This is the right-hand wall of the sheet cover over a mower's engine and frame. Lengths are from the middle of the wheelbase, depths from the roof's top face.

- **Roof:** 1.5 mm sheet. Its side edge runs straight from 400 mm ahead to 183 mm behind, then turns inward by 6° for 181 mm. At the front corner the cover turns inward by 58°, and a headlamp begins 58 mm round that corner.
- **Air scoop:** it breaks through roof and wall, centred 71 mm ahead. It is 376 mm long at the roof and narrows to 270 mm at its floor, 37 mm down.
- **Feet:** two plates, 30 mm wide, join the inside at 185 mm ahead and 85 mm behind, with undersides 69 and 80 mm down. They rest on a frame rail 25 mm high, which the wall should hide there.

The cover is lifted off for service. Rain, branches, vibration; 400 a year.

A cover that is lifted off should be light, yet the feet hang from this wall. I use 1.5 mm DC01, like the roof, so the two weld evenly.

The depth comes from the rail: at the rear foot its underside lies 80 + 25 = 105 mm down, so the wall is 107 mm deep. Toward the front it deepens to 116 mm.

The top edge sits under the roof sheet. A notch with sloping ends follows the scoop, from 376 mm long at the top to 270 mm at 37 mm depth. About 70 mm of wall stays below it, which ties front and rear together and carries both feet.

Wall and tail are one piece, folded by 6° where the roof's edge turns; that saves a seam. At the front, a pointed tooth 32 mm long folds 58° round the corner and stops short of the lamp. A small relief cut at its upper end keeps that fold from tearing. Laser and press brake suffice.

The part in CadQuery (millimetres):

```python
"""Right shell side."""

import math
import cadquery as cq


def tan(degrees):
    return math.tan(math.radians(degrees))


T_SHELL = 1.52
SHELL_HALF = 310
CORNER_Y = -400
CORNER_ANGLE = 32
KINK_Y = 183
KINK_ANGLE = 6
FIN_L = 181
SIDE_H = 107
SCOOP_Y, SCOOP_IN, SCOOP_FLOOR_X, SCOOP_DEPTH, SCOOP_HALF, SCOOP_MOUTH = -71, 243, 285, 37, 99, 188
SCOOP_FLARE = (SCOOP_MOUTH - SCOOP_HALF) / (SHELL_HALF - SCOOP_IN)
SCOOP_FLOOR_HALF = SCOOP_HALF + 3


def flange(body, start, along, length, angle, t, leg, tip, radius):
    """Folds a flange towards +X on the edge that runs from start. The inside radius is t.
    leg: its corners, measured along and off the edge; the one at tip is rounded."""
    setback = 2 * t * tan(angle / 2)
    edge = cq.Workplane(cq.Plane(origin=start, xDir=along, normal=(1, 0, 0)))
    trim = edge.moveTo(0, -setback).rect(length, setback + t, centered=False).extrude(t)
    bend = (
        edge.transformed(offset=(0, -setback, 0), rotate=(90, 0, 0))
        .rect(length, t, centered=False)
        .revolve(angle, (0, 2 * t), (1, 2 * t))
    )
    folded = edge.transformed(rotate=(angle, 0, 0))
    corner = folded.plane.toWorldCoords((tip[0], tip[1], t / 2))
    sheet = (
        folded.polyline([(0, setback), (length, setback), *leg])
        .close()
        .extrude(t)
        .edges(cq.selectors.NearestToPointSelector(corner.toTuple()))
        .fillet(radius)
    )
    return body.cut(trim).union(bend).union(sheet)


def make_right_shell_side():
    t = T_SHELL
    floor = SCOOP_FLOOR_HALF + (SHELL_HALF - SCOOP_FLOOR_X) * SCOOP_FLARE
    side = (
        cq.Workplane("YZ")
        .polyline([
            (CORNER_Y, -t), (CORNER_Y, -116), (-285, -116), (-190, -SIDE_H), (KINK_Y, -SIDE_H), (KINK_Y, -t),
            (SCOOP_Y + SCOOP_MOUTH, -t), (SCOOP_Y + floor, -SCOOP_DEPTH),
            (SCOOP_Y - floor, -SCOOP_DEPTH), (SCOOP_Y - SCOOP_MOUTH, -t),
        ])
        .close()
        .extrude(t)
    )

    fin_tip = (SIDE_H - t - 4, FIN_L)
    side = flange(side, (0, KINK_Y, -t), (0, 0, -1), SIDE_H - t, KINK_ANGLE, t,
                  [fin_tip, (0, FIN_L)], fin_tip, 2)

    # the tooth beside the lamp
    side = flange(side, (0, CORNER_Y, -116), (0, 0, 1), 60, 90 - CORNER_ANGLE, t,
                  [(60, 7), (30, 32), (0, 7)], (30, 32), 2)

    relief = cq.Workplane("YZ").center(CORNER_Y, -55).rect(2 * 3.2, 2).extrude(t)
    return side.cut(relief)


result = make_right_shell_side()
```
